This part carries the end of a cable chain beside a pick-up head that travels over trays; 20 a year. It fixes under a bracket 40 mm wide (x = -11 to 29) and 8 mm thick (y = 0 to 8), with M3 threads at x = 13 and 23, y = 4. The chain's end link must sit level with the bracket's underside at x = -37 to -13, y = -60 to -30, with holes for M3 x 5 screws at x = -29.5 and -20.5, y = -50, through a 2 mm floor. An air slide moves down past this level in the space from x = -11 to 11 in front of y = -8, the tray rims pass 29 mm below, and chain and cables weigh on it with up to 10 N.

The slide needs the space straight in front of the bracket, so the shelf has to go round it. A flat L does that: a 12 mm bar under the bracket, and a 24 mm strip forward on the left to the link's end at y = -60.

The bar's front edge stays at y = -2, 6 mm behind the slide. The strip's inner edge is at x = -13, 2 mm beside it.

I laser-cut it from 3.04 mm stainless steel 304. The link's screws reach 3 mm past its floor, so they fill the thread without poking out towards the trays, and 26 mm stays free above the rims.

The bar is weakest at its first screw hole. With 10 N in the middle of the link, 38 mm to the left, it sees 380 / 13.2 mm³ = 29 MPa of bending there. The load also lies 49 mm in front of the screws, which twists the bar with 490 N mm. Each 4.3 mm web beside the hole takes half of that, 245 / 9.0 mm³ = 27 MPa of shear. Together that is √(29² + 3 x 27²) = 55 MPa, about a quarter of the steel's yield strength of 205 MPa. Both bracket screws sit at the right, so the bar also twists a little, which a cable chain tolerates. Corners are rounded to 2 mm.

The part in OpenSCAD (millimetres):

```openscad
// Chain shelf.

$fn = 96;

CLEARANCE_M3 = 3.4;
SHEET_T = 3.04;
eps = 0.01;

function row(count, pitch, middle = 0) =
    [for (i = [0 : count - 1]) middle + (i - (count - 1) / 2) * pitch];

NUT_BLOCK_T = 16;
SADDLE_Y = 298;
PICK_X = -14;
BRACKET_T = 8;
BRACKET_X1 = 29;
BRACKET_Y = SADDLE_Y - NUT_BLOCK_T / 2 - BRACKET_T;
SHELF_HOLES = [for (x = [13, 23]) [x, BRACKET_T / 2]];
LINK_W = 24;
END_LINK_L = 30;
END_LINK_REACH = 20;
END_LINK_HOLES = row(2, 9);
Y_CHAIN_X = -39;
Y_CHAIN_PINS = [252, -152];

module drilled(places, d, depth) {
    for (p = places)
        translate([p[0], p[1], -eps])
            cylinder(d = d, h = depth + 2 * eps);
}

// Rounds the inner and outer corners alike.
module outline(corners, radius) {
    offset(r = radius)
        offset(r = -2 * radius)
            offset(delta = radius)
                polygon(corners);
}

module chain_shelf() {
    x = Y_CHAIN_X - PICK_X;
    pin = Y_CHAIN_PINS[0] - BRACKET_Y;
    left = x - LINK_W / 2;
    right = x + LINK_W / 2;
    tip = pin - END_LINK_L;
    root = BRACKET_T + 2;

    difference() {
        linear_extrude(SHEET_T)
            outline([
                [left, root], [left, tip], [right, tip],
                [right, -2], [BRACKET_X1, -2], [BRACKET_X1, root]
            ], 2);
        drilled(SHELF_HOLES, CLEARANCE_M3, SHEET_T);
        drilled([for (u = END_LINK_HOLES) [x + u, pin - END_LINK_REACH]], 3, SHEET_T);
    }
}

chain_shelf();
```
